Two equal links, one 28 mm above the other, carry the cutting head of a robot mower and keep its disc level as it rises and falls. Each joins a fixed tower to the head through 5.94 mm steel pins 80 mm apart, between cheeks 31 mm apart at both ends, whose holes are 6 H7. A 5 mm steel peg crosses the upper link 50 mm from the tower's pin; the lift pushes up on it with 25 N. An 8 mm spring hooks onto the middle of the tower's upper pin and the head's lower pin. If the head hits a stone at full drive, a link takes up to 500 N along its length. The disc may tilt by no more than 0.7 degrees either way. Dry space inside the chassis; 40,000 a year for 20,000 mowers.

Tilt decides the pivots. With 6 H7 holes here too, at most 6.012 mm, each link can shift by 4 x 0.036 = 0.144 mm. Two links tilt the disc by 0.29 / 28, or 0.6°, within the limit. Moulded holes vary more, so these are cored at 5.5 mm and reamed.

Glass-filled nylon is stiff and takes the pins without bushes. Two side plates, 3.6 mm thick and 12 mm high, stand 30.4 mm apart over their outer faces, which leaves 0.6 mm between the cheeks. At the eyes about 42 mm² remains, so 500 N gives 12 MPa.

A 2.4 mm web and a 9.6 mm cross tube tie the plates together. The tube is bored 5.04 mm for the peg. The web runs only from 24 to 47 mm, so both pins stay bare in the middle for the spring's hooks. The tube's hole is in both links, so one mould makes them all.

The part in CadQuery (millimetres):

```python
"""Arm. Built from its pivot on the tower along +y."""

import cadquery as cq

PIVOT_BORE = 6
ARM_LENGTH = 80
ARM_WIDTH = 30.4
ARM_EYE = 6
PEG_AT = 50
PEG_HOLE = 5.04

bore = PIVOT_BORE

half = ARM_WIDTH / 2
side_view = (
    cq.Workplane("XY")
    .box(ARM_WIDTH + 2, ARM_LENGTH + 2 * ARM_EYE, 2 * ARM_EYE)
    .translate((0, ARM_LENGTH / 2, 0))
    .edges("|X")
    .fillet(5.9)
)

# drafted walls, widest at mid height
cheek = (
    cq.Workplane("XY", origin=(half - 1.8, 0, -7))
    .rect(3.6 - 2 * 0.08, 200 - 2 * 0.08)
    .workplane(offset=7)
    .rect(3.6, 200)
    .workplane(offset=7)
    .rect(3.6 - 2 * 0.08, 200 - 2 * 0.08)
    .loft(ruled=True)
    .intersect(side_view)
)

# web and peg boss between the cheeks
web = (
    cq.Workplane("XY")
    .box(2 * (half - 1), PEG_AT - 3 - 24, 2.4, centered=(True, False, True))
    .translate((0, 24, 0))
)
boss = (
    cq.Workplane("YZ", origin=(1 - half, 0, 0))
    .moveTo(PEG_AT, 0)
    .circle(9.6 / 2)
    .extrude(2 * (half - 1))
)

bores = (
    cq.Workplane("YZ", origin=(-20, 0, 0))
    .pushPoints([(0, 0), (ARM_LENGTH, 0)])
    .circle(bore / 2)
    .extrude(40)
)
peg_hole = (
    cq.Workplane("YZ", origin=(-20, 0, 0))
    .moveTo(PEG_AT, 0)
    .circle(PEG_HOLE / 2)
    .extrude(40)
)

arm = (
    cheek.union(cheek.mirror("YZ"))
    .union(web)
    .union(boss)
    .cut(bores)
    .cut(peg_hole)
)

result = arm
```
